A short post joins a robot's camera head to its lid. It leans 10° forward, and officers take it off with the head for transport. Heights are along the post from the lid.

- Below, a forked foot: slot 12.1 mm wide, its floor at 3 and its top at 36. Two M5 bolts cross it from side to side at 16 and 29.
- Above, the head's case has a 20 mm round socket, 16 mm deep, whose mouth is at 69. An M5 screw comes in from behind at 77 and has to find its thread in the post.
- The head weighs about 2.5 kg, with its centre at 190. Allow three times its weight sideways on rough ground.
- It must not turn in either joint.
- Out in all weathers; 60 a year.

Round above and flat below: the two joints ask for exactly that. I turn 6061-T6 bar to 19.95 mm for the socket and mill two flats, 12 mm apart, on the lower end. The fork's slot then stops it from turning.

The post runs from 9 to 85. Its foot stays clear of the slot's floor even with the lean, so the bolts and not the end set its height. The flats go up to 41, past the fork's top.

The bolt holes are 5.1 mm, close enough to keep the camera from rocking. A tapped M5 hole crosses the top at 77 and locks the head against the pan motor's reaction.

The weakest place is the upper bolt hole, bent across the flats. There 74 N at 161 mm makes 11.9 N m, and on about 295 mm³ this is 40 MPa.

The part in CadQuery (millimetres):

```python
"""Mast post."""

import cadquery as cq

POST_D = 20
POST_BOLTS = (16, 29)
POST_TOP = 85

# Turned post with lead-in chamfers at both ends
post = (
    cq.Workplane("XY", origin=(0, 0, POST_BOLTS[0] - 7))
    .circle((POST_D - 0.05) / 2)
    .extrude(POST_TOP - (POST_BOLTS[0] - 7))
    .faces("<Z or >Z")
    .chamfer(0.5)
)

# Flats on both sides of the foot
flats = (
    cq.Workplane("XY")
    .pushPoints([(0, 9), (0, -9)])
    .rect(24, 6)
    .extrude(POST_BOLTS[1] + 12)
)

# Bolt holes through the flats
bolt_holes = (
    cq.Workplane("XZ")
    .pushPoints([(0, z) for z in POST_BOLTS])
    .circle(5.1 / 2)
    .extrude(POST_D / 2, both=True)
)

# Cross hole near the top
top_hole = (
    cq.Workplane("YZ")
    .center(0, POST_TOP - 8)
    .circle(5 / 2)
    .extrude(POST_D / 2, both=True)
)

result = post.cut(flats).cut(bolt_holes).cut(top_hole)
```
